A conveyor's gearmotor hangs below a side channel, and its shaft is skewed 9.09° from square to the channel's web. This part joins them. Datum: the shaft's axis, at the motor's face. The motor has four M8 threads on an 85 mm square and a Ø18 shaft. It weighs 6.65 kg, centred about 92 mm behind its face. On the axis, the web's inner face lies 4.25 mm behind the motor's face plane; the two planes meet 26.5 mm to the left. The web's lower edge is 90 mm above the shaft. Its four upright slots, for M8 with 6 mm of travel, lie 48 and 76 mm left along the web, 123 and 145 mm up. A chain runs up from the shaft 28 mm in front of the motor's face and pulls with up to 770 N. A tray floor lies 158 mm up. A guard, 82 mm wide, needs two M5 threads, at −45 and 110 mm. Packing hall; 200 a year.

The motor needs a face square to its shaft, and the web needs one turned by 9.09°. One S235 plate, 8 mm thick, gives both with a single shallow bend on the line where the planes meet.

Left of that line the flat plate would run through the web. So the full 124 mm width stops 3 mm below the channel, and above it only the right part continues. The tab is bent from there and lies on the web. A 6 mm slot under it frees the bend from the motor plate.

The tab has four M8 threads. In the web's slots the part slides up and down to tension the chain, and its top stays 3 mm below the tray at mid travel.

The motor's screws are countersunk, so the guard can stand over them. The chain's pull in front and the motor's 65 N behind bend the 82 mm neck the same way, by 770 × 24 + 65 × 96 = 24 700 N mm, or 28 MPa. S235 yields at 235.

The part in build123d (millimetres):

```python
"""Aligner hanger. The motor's shaft is at the origin, and y is up. For skewed rollers, a tab is bent to lie on the web."""

import math
from types import SimpleNamespace as Size
from build123d import *

CLEAR = {2.5: 2.9, 3: 3.4, 4: 4.5, 5: 5.5, 6: 6.6, 8: 9.0, 10: 11.0, 12: 13.5}
SUNK = 2.24  # ISO 10642 head, in thread diameters
DOWN = (Align.CENTER, Align.CENTER, Align.MAX)
WEB_X = (-1480, -812)
CHANNEL_Z = (625, 765)
ROLLER_Z = 730
ROLLER_L = WEB_X[1] - WEB_X[0]
LINK = 9.525  # 06B chain on 17 teeth
SPROCKET_X = (12, 28)
SKEW = math.degrees(math.atan2(SPROCKET_X[1] - SPROCKET_X[0], 10.5 * LINK))  # each chain runs from one roller's inner sprocket to the next one's outer
ZONES = (Size(name="aligner", skew=SKEW, first=612, count=17, links=10.5, way=1, hanger="Aligner hanger", bolts=(48, 76)),
         Size(name="infeed", skew=0, first=-1126, count=8, links=12.5, way=-1, hanger="Infeed hanger", bolts=(-55, 55)))
MOTOR_DROP, HANGER_T, HANGER_Z, GEARMOTOR = 20.5, 8, (658, 680), Size(side=104, length=200, holes=85, shaft=18, shaft_l=38, lead=140)
HANGER_TRAVEL = 6  # the hangers slide up and down to tension the motors' chains
HANGER_W, HANGER_RELIEF = 124, 6  # the aligner's, and the slot under its bent tab
CHAIN_TRAY = Size(floor=693, back=720, screws=712.5, end=680, slot=(19, 43.5), slot_l=68)  # closes the chains' room from below, and round the rollers
COVER_POSTS = (-45, 110)
COVER_Y = (-58, CHAIN_TRAY.floor - HANGER_TRAVEL / 2 - ROLLER_Z + MOTOR_DROP * LINK)


def polar(radius, angle, z=0.0):
    return (radius * math.cos(math.radians(angle)), radius * math.sin(math.radians(angle)), z)


def corners(dx, dy, z=0.0):
    return [Pos(sx * dx / 2, sy * dy / 2, z) for sx in (-1, 1) for sy in (-1, 1)]


def outline(points, plane=Plane.XY):
    """A closed sketch. A corner's third number rounds it, or chamfers it if negative."""
    with BuildSketch(plane) as sketch:
        with BuildLine():
            Polyline(*[p[:2] for p in points], close=True)
        make_face()
        for u, v, size in (p for p in points if len(p) == 3):
            corner = sketch.vertices().sort_by_distance((u, v, 0))[0]
            fillet(corner, size) if size > 0 else chamfer(corner, -size)
    return sketch.sketch


def bored(places, diameter, depth):
    """Plain holes, each down its place's z."""
    with Locations(*places):
        Cylinder(diameter / 2, depth, align=DOWN, mode=Mode.SUBTRACT)


def pierced(places, diameter, reach):
    """Holes that run both ways from their places, for curved and thin walls."""
    with Locations(*places):
        Cylinder(diameter / 2, 2 * reach, mode=Mode.SUBTRACT)


def countersunk(places, thread, depth):
    """Clearance holes for ISO 10642 heads, whose tops lie at the places."""
    bored(places, CLEAR[thread], depth)
    with Locations(*[place * Pos(0, 0, 1) for place in places]):
        Cone(thread / 2, SUNK * thread / 2 + 1, (SUNK - 1) * thread / 2 + 1, align=DOWN, mode=Mode.SUBTRACT)


def folded(path, thickness, plane, radius=None):
    """The section of a bent sheet: path is its outer face, the metal lies to the left, the inner radius is one thickness unless given."""
    points, radius = [Vector(*p) for p in path], radius or thickness
    ways = [(b - a).normalized() for a, b in zip(points, points[1:])]
    left = [Vector(-way.Y, way.X) * thickness for way in ways]
    outer, inner = [tuple(points[0])[:2]], [tuple(points[0] + left[0])[:2]]
    for k, point in enumerate(points[1:-1]):
        shift = (left[k] + left[k + 1]) / (1 + ways[k].dot(ways[k + 1]))
        outer.append((point.X, point.Y, radius + thickness))
        inner.append((point.X + shift.X, point.Y + shift.Y, radius))
    return outline([*outer, tuple(points[-1])[:2], tuple(points[-1] + left[-1])[:2], *reversed(inner)], plane)


def window(x, y, radius, plane=Plane.XY):
    """A rounded rectangle between two spans."""
    with BuildSketch(plane) as sketch:
        with Locations((sum(x) / 2, sum(y) / 2)):
            RectangleRounded(x[1] - x[0], y[1] - y[0], radius)
    return sketch.sketch


def span(width):
    return (-width / 2, width / 2)


def roller_ys(zone):
    """Where a zone's rollers meet the far web, from the motor's end on."""
    return [zone.first - k * zone.links * LINK / math.cos(math.radians(zone.skew)) for k in range(zone.count)][::zone.way]


def slack(zone):
    """What a skewed axle lacks at each end; a wedge washer makes it up."""
    return ROLLER_L / 2 * (1 / math.cos(math.radians(zone.skew)) - 1)


def roller_frame(zone, y):
    """At the axle's far end, with z along it and x up."""
    return Pos(0, y, ROLLER_Z) * Rot(0, 0, -zone.skew) * Rot(0, -90, 0) * Pos(0, 0, slack(zone))


def motor_frame(zone):
    return roller_frame(zone, roller_ys(zone)[0]) * Pos(-MOTOR_DROP * LINK, 0, 0) * Rot(0, 0, -90)


def hanger_bolts(zone):
    return [Pos(0, roller_ys(zone)[0] + dy, z) * Rot(0, -90, 0) for dy in zone.bolts for z in HANGER_Z]


def gearmotor_screws():
    """Their heads are sunk in the hanger, under the cover's edges."""
    return corners(GEARMOTOR.holes, GEARMOTOR.holes, HANGER_T - 0.2)


def cover_posts(z=0.0):
    return [Pos(0, y, z) for y in COVER_POSTS]


zone = ZONES[0]

half, top = HANGER_W / 2, COVER_Y[1]
shoulder = CHANNEL_Z[0] - HANGER_TRAVEL / 2 - motor_frame(zone).position.Z
low = shoulder + HANGER_RELIEF
with BuildPart() as hanger:
    if zone.skew:
        knee = -slack(zone) / math.tan(math.radians(zone.skew))
        extrude(window(span(HANGER_W), (-half, shoulder), 8), HANGER_T)
        extrude(window((knee + 6, half), (0, top), 3), HANGER_T)
        tip = polar(zone.bolts[1] + 14 + knee, 180 - zone.skew)
        extrude(folded([(knee + tip[0], tip[1]), (knee, 0), (0, 0)], HANGER_T, Plane.XZ.offset(-low)), top - low, dir=(0, 1, 0))
    else:
        extrude(window(span(140), (-half, top), 8), HANGER_T)
    pierced([Pos()], 30, HANGER_T)
    countersunk(gearmotor_screws(), 8, HANGER_T)
    pierced([motor_frame(zone).inverse() * bolt for bolt in hanger_bolts(zone)], 8, 2 * HANGER_T)
    pierced(cover_posts(), 5, HANGER_T)

result = hanger.part
```
